At the driven end of a belt-driven linear module, this housing carries the belt pulley, closes the rail's end and holds two stop pins; 900 are needed a year, for dry rooms. Measured from the rail's end, middle plane and underside, the pulley's axis lies 27 mm out and 29 mm up; the pulley has 39 mm flanges and a 43.6 mm hub, its 30 mm belt enters at heights of 11.5 and 46.5 mm, and its shaft runs in two flanged bearings, 28 x 8 mm with a 30.5 x 1.5 mm flange, held by circlips outside them. The rail is 48 mm high and offers four M5 threads at 13 mm either side and 22.5 and 35.5 mm up, a motor plate seats 34.5 mm from the middle on four M4 screws in a 36 mm square about the axis, a folded lid closes end and underside with two M3 screws, and the M3 stop pins, 12 mm either side and 56 mm up, take 2 kN together from a seat 7 mm inside the rail's end.

I mill this from a 6061 block, because both bearing seats must be bored in line and a block lets one tool pass through both cheeks.

The room is 45 mm wide and open at the end and below, so the pulley slides in from outside and the lid closes it. The cheeks are 12 mm thick. A 38 mm recess, 6 mm deep, sinks each bearing's flange and circlip below the side face, where the motor plate has to lie flat. The M4 threads are cut in both cheeks, so one housing serves either hand.

The wall against the rail is 6 mm, with two slots 38 x 7 mm for the belt. Its M5 screws are countersunk from inside, since the pulley's flanges pass 1.5 mm away.

A lip reaches 7 mm over the rail to seat the stop pins. Their 2 kN tips the housing about its lower edge, which loads each upper screw with 2,000 × 52.5 × 32 / (2 × (19² + 32²)) = 1.2 kN, fair for an M5.

The model, in FreeCAD:

```python
"""Drive housing."""

import math
import FreeCAD as App
import Part
from FreeCAD import Vector

PITCH = {2: 0.4, 3: 0.5, 4: 0.7, 5: 0.8, 6: 1, 8: 1.25}
CLEAR = {3: 3.4, 4: 4.5, 5: 5.5, 6: 6.6}
SUNK_HEAD = {4: (9, 2.5), 5: (11.2, 3)}  # ISO 10642
SEAT_LEAD = 0.3


def grid(xs, ys):
    return [(x, y) for x in xs for y in ys]


def both(v):
    return (-v, v)


PORT_Y = 13
PORTS = grid(both(PORT_Y), (22.5, 35.5))
AXIS_X = 27
AXIS_Z = 29
SHEET = 1.52
SKIRT_Z = 2  # lower edge of the lid
BLOCK_L, BLOCK_W, BLOCK_Z0, BLOCK_Z1 = 49.5, 69, SKIRT_Z + SHEET, 61
BLOCK_OUTLINE = (*both(BLOCK_W / 2), BLOCK_Z0, BLOCK_Z1, 1)
BLOCK_WALL, BLOCK_BEVEL = 6, 1.2
ROOM_W = 45
DRIVE_ROOM = (*both(ROOM_W / 2), -5, 52, 6.5)  # the drive pulley's room is open to the lid
WINDOWS = [(-19, 19, z - 3.5, z + 3.5, 3.4) for z in (12, 46)]
LIP_L, LIP_W, LIP_Z = 7, 46, 51
LIP = (*both(LIP_W / 2), LIP_Z, BLOCK_Z1, 0)
BUFFERS = grid(both(12), [56])
LID_SCREWS, SMALL_TAP = grid([-26], (17, 41)), 7  # in the end face, on the motor plate's side
BEARING_D = 28
BEARING_SEAT, RECESS_D, RECESS_DEEP = BEARING_D - 0.01, 38, 6
FLANGE_HOLES = grid(both(18), both(18))  # M4, about the pulley's axis


def prism(outline, start, end):
    """A bar along x; the outline is y0, y1, z0, z1 and the corner radius."""
    y0, y1, z0, z1, r = outline
    bar = Part.makeBox(end - start, y1 - y0, z1 - z0, Vector(start, y0, z0))
    if r:
        bar = bar.makeFillet(r, [e for e in bar.Edges if e.BoundBox.YLength < 0.01 and e.BoundBox.ZLength < 0.01])
    return bar


def mouths(side, level, points):
    """Places on the face at that level which looks toward side ("+Z", "-X" ...), each with the direction into the part; points give the other two coordinates in order."""
    k = "XYZ".index(side[1])
    inward = Vector(*[-int(side[0] + "1") * (i == k) for i in range(3)])
    return [(Vector(*p[:k], level, *p[k:]), inward) for p in points]


def drilled(shape, places, d, depth):
    for point, inward in places:
        shape = shape.cut(Part.makeCylinder(d / 2, depth, point, inward))
    return shape


def tapped(shape, places, m, depth):
    """A blind thread, with the tap drill two pitches deeper."""
    shape = drilled(shape, places, m, depth)
    return drilled(shape, places, m - PITCH[m], depth + 2 * PITCH[m])


def coned(shape, places, d, mouth):
    for point, inward in places:
        shape = shape.cut(Part.makeCone(mouth / 2, d / 2 - 0.2, (mouth - d) / 2 + 0.2, point, inward))
    return shape


def countersunk(shape, places, m, depth):
    shape = drilled(shape, places, CLEAR[m], depth)
    return coned(shape, places, CLEAR[m], SUNK_HEAD[m][0])


def end_block(room, lip):
    """The block with its lip, room, belt slots, holes for the rail's screws and threads for the stop pins."""
    block = prism(BLOCK_OUTLINE, 0, BLOCK_L).fuse(prism(LIP, -lip, 0)).removeSplitter()
    block = block.cut(prism(room, BLOCK_WALL, BLOCK_L))
    for window in WINDOWS:
        block = block.cut(prism(window, 0, BLOCK_WALL))
    block = countersunk(block, mouths("+X", BLOCK_WALL, PORTS), 5, BLOCK_WALL)
    return tapped(block, mouths("-X", -lip, BUFFERS), 3, SMALL_TAP)


def bevel(shape, x, z, dx, dz):
    """Cuts back the edge that runs along y through x, z."""
    corners = [Vector(x + dx, -BLOCK_W, z), Vector(x, -BLOCK_W, z), Vector(x, -BLOCK_W, z + dz)]
    wedge = Part.Face(Part.makePolygon(corners + corners[:1])).extrude(Vector(0, 2 * BLOCK_W, 0))
    return shape.cut(wedge)


block, cheek = end_block(DRIVE_ROOM, LIP_L), (BLOCK_W - ROOM_W) / 2
housing = bevel(block, BLOCK_L, BLOCK_Z0, -BLOCK_BEVEL, BLOCK_BEVEL)
housing = tapped(housing, mouths("+X", BLOCK_L, LID_SCREWS), 3, SMALL_TAP)
for side, level in (("+Y", BLOCK_W / 2), ("-Y", -BLOCK_W / 2)):
    housing = drilled(housing, mouths(side, level, [(AXIS_X, AXIS_Z)]), BEARING_SEAT, cheek)  # M7
    housing = drilled(housing, mouths(side, level, [(AXIS_X, AXIS_Z)]), RECESS_D, RECESS_DEEP)
    housing = coned(housing, mouths(side, level - math.copysign(RECESS_DEEP, level), [(AXIS_X, AXIS_Z)]), BEARING_D, BEARING_D + 2 * SEAT_LEAD)
    housing = drilled(housing, mouths(side, level, [(AXIS_X + x, AXIS_Z + z) for x, z in FLANGE_HOLES]), 4, cheek + 1.5)

result = housing.removeSplitter()
Part.show(result)
```
